- Clamps the end of a glue mixer pipe into a port, and comes undone whenever the mixer is changed.
- Port, from its mouth: M36 × 1.5 internal thread, full for 8.5 mm, then a shoulder at 13 mm. There is one at each end of the pipe, the upper in aluminium 6061 and the lower in 304.
- The pipe is 28.575 mm outside. Its welded collar, 34 mm in diameter and 5 mm thick, is to be held on that shoulder. The nut goes onto the pipe before the collar is welded. The weld runs round the pipe 8 mm behind the collar and is dressed flush.
- Glue at 40 bar pushes the pipe out over a 25 mm seal bore.
- A 200 N sideways knock, 564 mm below the upper port's shoulder, tries to tip the collar.
- Solvent and glue get on it; it is turned with a spanner.
- Need: 80 a year.

First the clamping force. Pressure gives 491 mm² × 4 MPa = 2.0 kN. The knock is 113 N m, and holding the collar down about its 17 mm radius takes 6.6 kN. The nut must therefore pull with more than 8.6 kN.

It is a male union nut in 304, which stands the solvent, bored and threaded from 38.1 mm hexagon bar. The 28.8 mm bore slides on the pipe. The weakest section is the thread relief, 33.8 mm outside: 246 mm², so 35 MPa at that pull.

Its nose meets the collar 8 mm inside the port, with about 7 mm of thread engaged. The threaded end is 14 mm long, so the hexagon stays 6 mm off the port's mouth and the nut always tightens on the collar. A 1 mm chamfer at the nose starts the thread. The hexagon is 30 mm long. The finish is blackened.

In the lower port 304 turns on 304, and dry threads can gall: the nut would seize and not come undone at a mixer change. Blackening doesn't prevent that. So thread and nose get nickel anti-seize paste at first assembly and again at every mixer change, since solvent washes it off.

The model, in OpenSCAD:

```openscad
// Mixer nut. A union nut, captive on the pipe; its nose, z = 0, presses on the pipe's welded collar.
//
// Thread and nose get nickel anti-seize paste each time the nut goes in.

$fn = 96;
eps = 0.01;

M36F = [36, 1.5];
MIXER_NUT = 44;
MIXER_NUT_FLATS = 38.1;
MIXER_NUT_THREAD = 14;
MIXER_NUT_BORE = 28.8;

// Revolves corners [diameter, z] about Z.
module turn(profile) {
    rotate_extrude()
        polygon([for (p = profile) [p[0] / 2, p[1]]]);
}

module boss(d, z0, z1) {
    translate([0, 0, z0])
        cylinder(d = d, h = z1 - z0);
}

module hexagon(flats, z0, z1) {
    translate([0, 0, z0])
        cylinder(d = flats / cos(30), h = z1 - z0, $fn = 6);
}

MIXER_RELIEF = [33.8, 3.15];

neck = MIXER_RELIEF[0];
width = MIXER_RELIEF[1];
d = M36F[0];

difference() {
    union() {
        hexagon(MIXER_NUT_FLATS, MIXER_NUT_THREAD, MIXER_NUT);
        turn([
            [0, 0],
            [d - 2, 0],
            [d, 1],
            [d, MIXER_NUT_THREAD - width],
            [neck, MIXER_NUT_THREAD - width],
            [neck, MIXER_NUT_THREAD + eps],
            [0, MIXER_NUT_THREAD + eps]
        ]);
    }
    boss(MIXER_NUT_BORE, -eps, MIXER_NUT + eps);
}
```
